Two doors of a wood band saw are each held shut by a knob on the side wall of the housing, which a quarter turn by hand locks or frees, with a stop at both ends. The knob turns on a 6 mm shoulder screw whose head seats 10 mm outside the wall, and a wave washer under it, 12 mm across and 0.6 mm high, presses it outward with 25 N. The door carries an 8 mm stud, 19.5 mm in front of the screw's axis, that ends 18 mm outside the wall and moves forward as the door opens; dust is everywhere, and we need 6,000 knobs a year.

A hollow cup does the locking. Its skirt passes in front of the stud with 0.6 mm of play and overlaps it by 12 mm. After a quarter turn, a gap in the skirt faces forward and lets the stud out. Two ribs inside meet the stud at the ends of the turn.

The cup is 56 mm across and moulded in PA6-GF30, stiff enough for a thin skirt. Eleven finger hollows give grip. Most of the lobes between them are cored from behind, so the skirt there stays near 2.3 mm and doesn't sink.

The sides of the gap lean 3.5 degrees, so the mould's halves shut on each other there and no slide is needed.

The plastic enters by a ring round the 6.2 mm bore, so no weld line crosses the hub. A countersink 0.9 mm wide then cuts the gate away and leaves the washer a clean face.

The model, in CadQuery:

```python
"""Latch knob."""

from math import cos, radians, sin, tan
import cadquery as cq


def polar(r, angle):
    return r * cos(radians(angle)), r * sin(radians(angle))


WALL_T = 2.66
MOULD_DRAFT = 0.6
SHUT_OFF = 3.5
GATE_SINK = 0.9
WELD_COLLAR = {5: 0.7, 8: 0.9}
LATCH_Y = 144
LATCH_PLAY = 0.6
STUD_Y = 163.5
STUD_D = 8
STUD_PLAY = 0.6
LATCH_AXLE_L, LATCH_R, LATCH_BACK, LATCH_FLOOR, LATCH_FACE, LATCH_BORE = 12, 28, 6, 20.6, 23, 6.2
LATCH_SHOULDER = LATCH_AXLE_L - WALL_T + WELD_COLLAR[5]  # the axle seats on the collar of its weld nut


def xy(z):
    return cq.Workplane("XY", origin=(0, 0, z))


def mouth(d, z, width=0.5):
    """Lead-in of a bore."""
    return cq.Workplane(obj=cq.Solid.makeCone(d / 2 + width, d / 2, width, pnt=cq.Vector(0, 0, z)))


def figure(points):
    """A polygon as a sketch; a third number rounds that corner."""
    sketch = cq.Sketch().polygon([p[:2] for p in points + points[:1]])
    for p in points:
        if len(p) > 2:
            corner = cq.selectors.NearestToPointSelector((p[0], p[1], 0))
            sketch = sketch.reset().vertices(corner).fillet(p[2])
    return sketch.reset()


def turned(profile):
    """Revolves a profile of (r, z) about z."""
    return cq.Workplane("XZ").placeSketch(figure(profile)).revolve(360, (0, 0, 0), (0, 1, 0))


def lean(height, draft):
    return abs(height) * tan(radians(draft))


def inside_corners(body):
    """The sharp hollow edges of a casting."""
    shape = body.val()

    def hollow(edge):
        middle = edge.positionAt(0.5)
        first, *others = [face.normalAt(middle) for face in edge.ancestors(shape, "Face")]
        return bool(others) and first.dot(others[0]) < 0.7 and shape.isInside(middle + (first - others[0]) * 0.05)

    return body.edges().filter(hollow)


def latch_gate():
    """The gap in the knob's skirt by which the stud comes in."""
    half = STUD_D / 2 + 0.1 + STUD_PLAY
    wide = half + lean(LATCH_FLOOR - LATCH_BACK, SHUT_OFF)
    return (
        cq.Workplane("XZ", origin=(-STUD_PLAY, -22, 0))
        .polyline([(wide, LATCH_BACK), (half, LATCH_FLOOR), (-half, LATCH_FLOOR), (-wide, LATCH_BACK)])
        .close()
        .extrude(LATCH_R / 2)
    )


def latch_moulding():
    """z = 0 is the outside of the wall, and the door lies toward -x. A quarter turn runs its skirt in front of the door's stud, from one stop rib to the other."""
    half, thin, dish, lobe_top = STUD_D / 2 + 0.1, lean(LATCH_FLOOR - LATCH_BACK, MOULD_DRAFT), 3, LATCH_FACE - 3
    skirt = STUD_Y - LATCH_Y + STUD_D / 2 + STUD_PLAY

    def rib(inset):
        """Outline of a stop rib, drawn in by its draft."""
        back, front, low = -skirt - 1.5 + inset, -18.5 - inset, half + inset
        return [(back, low), (front, low), (front, half + 6 - inset), (-20 + inset, half + 6 - inset), (-20 + inset, half + 1.5 - inset), (back, half + 1.5 - inset)]  # with its buttress

    body = turned([(skirt + thin, LATCH_BACK), (LATCH_R, LATCH_BACK), (LATCH_R - 0.3, lobe_top, 0.7), (skirt + 2.2, lobe_top, 0.5), (skirt + 2, LATCH_FACE, 1.8), (17, LATCH_FACE, 2), (12, LATCH_FACE - dish, 4),
                   (5.3, LATCH_FACE - dish), (5.2, LATCH_SHOULDER), (LATCH_BORE / 2 + 0.15, LATCH_SHOULDER), (LATCH_BORE / 2, LATCH_PLAY), (5.4, LATCH_PLAY), (5.5, LATCH_SHOULDER - 3, 1), (7.2, LATCH_SHOULDER - 1.5),
                   (7.3, LATCH_FLOOR - dish, 0.8), (12.6, LATCH_FLOOR - dish, 4), (17.6, LATCH_FLOOR, 1), (skirt, LATCH_FLOOR, 0.8)])
    root, tip = rib(0), rib(lean(7, MOULD_DRAFT))
    for near, far in ((root, tip), ([corner[::-1] for corner in root], [corner[::-1] for corner in tip])):
        body = body.union(xy(LATCH_FLOOR).polyline(near).close().workplane(offset=-7).polyline(far).close().loft())
    body = inside_corners(body).fillet(0.5)

    height = LATCH_FACE - LATCH_BACK
    scallop = cq.Workplane(obj=cq.Solid.makeCone(11 - lean(height, 1), 11, height, pnt=cq.Vector(LATCH_R + 9.4, 0, LATCH_BACK)))
    for k in range(12):
        body = body.cut(scallop.rotate((0, 0, 0), (0, 0, 1), k * 30))

    cores = (  # the lobes are cored from behind
        xy(LATCH_BACK)
        .pushPoints([polar(skirt - 1.9, 15 + k * 30) for k in (-2, -1, 0, 1, 2, 3, 4, 6, 7)])
        .circle(7 / 2)
        .extrude(lobe_top - LATCH_BACK - 2.2, taper=MOULD_DRAFT)
        .faces(">Z")
        .edges()
        .fillet(1)
    )
    return body.cut(cores).cut(latch_gate())


result = latch_moulding().cut(mouth(LATCH_BORE, LATCH_PLAY, GATE_SINK))
```
